Please do the underside of a small battery charger that sits on a table. It closes the housing and supports the circuit board.

Use the table as z = 0, with the origin in the middle. The upper housing is 37 x 70 with corners of 4.5, and its edge is at z = 8.4. It has four bosses at (±12.5, ±28) that end on the board's top at z = 3.8. They have 1.3 pilot holes, 5 deep, for our standard 1.7 x 6 tapping screws with heads of 3.2 x 1.4. The board is 32 x 65 x 1.0, with its underside at 2.8 and 2.0 holes in line with the bosses. It must not rattle.

A 3.5 mm power plug enters at the +y end on an axis at z = 6.3. The jack's mouth is at y = 33.4.

Pushing a battery in loads the board downwards by some 10 N. The plastic must meet UL 94 V-0. Quantity: 100,000 a year.

The screws should clamp the board, not the two halves of the housing. I therefore stop the rim at z = 8.2 and leave 0.2 mm open at the seam. The board is then squeezed first, as long as the parts are out by no more than 0.2 mm together. A 1.0 mm board may be 0.1 thin, so the mouldings must hold the 5.4 from post to rim, and the 4.6 from the upper housing's edge to the ends of its bosses, within 0.05 each.

Under each board hole a short post rises to 2.8. The screw's head is sunk 1.8 mm from below, so it can't scratch the table, and 1.0 mm of plastic is left for it to pull on. Of the 6 mm screw, 1.0 passes the post and 1.0 the board, and 4.0 bite into the boss, whose pilot hole is 5 deep. The same posts carry the push of the battery.

The rest is a plain tray with a floor and walls of 1.3 mm, injection moulded in V-0 ABS. Its sides draw in by 1.5 degrees towards the table.

For the plug I cut a notch 4.2 mm wide in the end wall, rounded about the jack's axis and open at the rim. That gives 0.35 mm round the plug. An open notch forms in the direction of draw, where a closed hole would need a slide.

The part in build123d (millimetres):

```python
"""Dock base."""

from build123d import *

WALL = 1.0
DRAFT = 1.5
CLEAR_D = 2.0
SINK_D = 3.6
BOARD_T = 1.0
DOCK_W, DOCK_L, DOCK_H, DOCK_SEAM, DOCK_CORNER, DOCK_BEVEL, DOCK_WALL = 37, 70, 19, 8.4, 4.5, 2, 1.3
DOCK_GAP = 0.2  # at the seam, so that the screws clamp the board before the halves meet
DOCK_SCREWS = (25, 56)
DOCK_BOARD_Z = 2.8
JACK_SIZE = (6, 10, 5)
BARREL_D = 3.5
DOCK_BOARD_TOP = DOCK_BOARD_Z + BOARD_T
DOWN = (Align.CENTER, Align.CENTER, Align.MAX)


def level(z):
    return Plane.XY.offset(z)


def dock_block(inset, z, taper):
    """One half's body from the seam to z, or with an inset the room in it."""
    with BuildPart() as block:
        with BuildSketch(level(DOCK_SEAM)):
            RectangleRounded(DOCK_W - 2 * inset, DOCK_L - 2 * inset, DOCK_CORNER - inset)
        extrude(amount=z - DOCK_SEAM, taper=taper)
        chamfer(block.edges().group_by(Axis.Z)[-1 if z > DOCK_SEAM else 0], DOCK_BEVEL - 0.6 * inset if z > DOCK_SEAM else 1 - 0.4 * inset)
    return block.part


def jack_notch():
    with BuildPart() as notch:
        with BuildSketch(Plane.XZ.offset(-DOCK_L / 2)):
            with Locations((0, DOCK_BOARD_TOP + JACK_SIZE[2] / 2 + 1.5)):
                SlotCenterToCenter(3, BARREL_D + 0.7, rotation=90)
        extrude(amount=DOCK_WALL + 1, both=True)
    return notch.part


sink = DOCK_BOARD_Z - WALL
with BuildPart() as base:
    add(dock_block(0, 0, DRAFT))
    add([dock_block(DOCK_WALL, DOCK_WALL, DRAFT), jack_notch()], mode=Mode.SUBTRACT)
    split(bisect_by=level(DOCK_SEAM - DOCK_GAP), keep=Keep.BOTTOM)
    with Locations(level(DOCK_BOARD_Z)), GridLocations(*DOCK_SCREWS, 2, 2):
        Cone(SINK_D / 2 + DOCK_WALL, SINK_D / 2 + WALL, DOCK_BOARD_Z - WALL, align=DOWN)
    with Locations(Plane.XY.rotated((180, 0, 0))), GridLocations(*DOCK_SCREWS, 2, 2):
        CounterBoreHole(CLEAR_D / 2, SINK_D / 2, sink, DOCK_H)

result = base.part
```
